The bladed stators of our turbomolecular pump are stacked with rings between them. This ring sets the spacing in the two lowest gaps; that makes 2,000 a year.

Zero is the top of the lower stator's rim. The next rim must lie at 8.2 mm. Each stator is two loose halves, with a flat rim 0.8 mm thick, from 158 to 163.6 mm diameter. The ring below offers a 163.9 mm spigot from -2.8 to -0.8 mm. The ring above has a skirt, 164 mm inside, that hangs down to 7.0 mm and must be centred.

A 156 mm rotor spins inside at 48,000 rpm and needs 1 mm all round. The aluminium casing outside has a 168 mm bore. Its six M6 screws clamp the stack with at most 6 × 20.1 mm² × 450 MPa = 54 kN.

Expect vacuum, solvent traces and bakeout at 80 °C.

This ring holds a height, centres its neighbours and keeps two loose stator halves together. Every face is round, so it is turned, from 6061-T6 tube. Aluminium grows with the aluminium casing during bakeout, so the clamping hardly changes.

The two seats are parallel and 8.2 mm apart. Below the lower one a 2 mm skirt, 164 mm inside, surrounds the stator halves and reaches 1.2 mm over the spigot underneath. On top, a 163.9 mm spigot centres the next ring in the same way. Both skirts end 0.8 mm short of the shoulders they face, so the clamping force can only pass through the stator rims.

Those rims touch the ring from 158 to 163.6 mm diameter, or 1,410 mm². At 54 kN that is 38 MPa, well below the alloy's yield of about 240 MPa.

The 158 mm bore gives the rotor its 1 mm, and the 167.9 mm outside slides into the casing.

CAD program (FreeCAD, mm):

```python
"""Spacer A."""

import FreeCAD as App
import Part
from FreeCAD import Vector

DECK = 129
STACK_TOP = 275
STACK_D = 168
SLIP = 0.1
DISCS = 4
DRAG_PITCH = 9
DRAG_TOP = DECK + (DISCS + 1) * DRAG_PITCH
ROTOR_D = 156
BLADE_GAP = 1
ROWS = [(4, 16, 28, 54, 1), (4, 16, 28, 54, 1), (4, 16, 28, 54, 1), (5.5, 20, 26, 50, 1.25), (5.5, 24, 28, 50, 1.5),
        (7, 28, 26, 46, 1.5), (9, 34, 20, 42, 1.5), (12, 40, 16, 36, 1.5)]  # height, angle, blades, root radius, fillet
STATORS = {"A": (5, 16, 54), "B": (6, 22, 50), "C": (7, 28, 46), "D": (8, 36, 42), "E": (9, 44, 39)}  # room, angle, root radius
STAGES = "AABBCDE"
STATOR_T = 0.8
NEST_D, SKIRT = 164, 2  # each spacer's skirt centres on the one below
ROW_Z = [DRAG_TOP + BLADE_GAP + sum(ROWS[k][0] + STATORS[STAGES[k]][0] for k in range(i)) for i in range(len(ROWS))]
STATOR_Z = [z + row[0] + BLADE_GAP for z, row in zip(ROW_Z, ROWS[:-1])]
SPACER_H = {kind: above - z - STATOR_T for kind, z, above in zip(STAGES, STATOR_Z, STATOR_Z[1:] + [STACK_TOP])}


def spacer(height):
    d, step, bore = STACK_D - SLIP, NEST_D - SLIP, ROTOR_D + 2 * BLADE_GAP
    return [(d, -SKIRT), (d, height - SKIRT), (step, height - SKIRT), (step, height)], [(NEST_D, -SKIRT), (NEST_D, 0), (bore, 0), (bore, height)]


SPACERS = {kind: spacer(height) for kind, height in SPACER_H.items()}


def turned(section):
    """A section revolved about Z."""
    points = [Vector(d / 2, 0, z) for d, z in section[0] + section[1][::-1]]
    half = Part.Face(Part.makePolygon(points + points[:1]))
    return half.revolve(Vector(0, 0, 0), Vector(0, 0, 1), 360)


def make_spacer(kind):
    return turned(SPACERS[kind])


result = make_spacer("A")
Part.show(result)
```
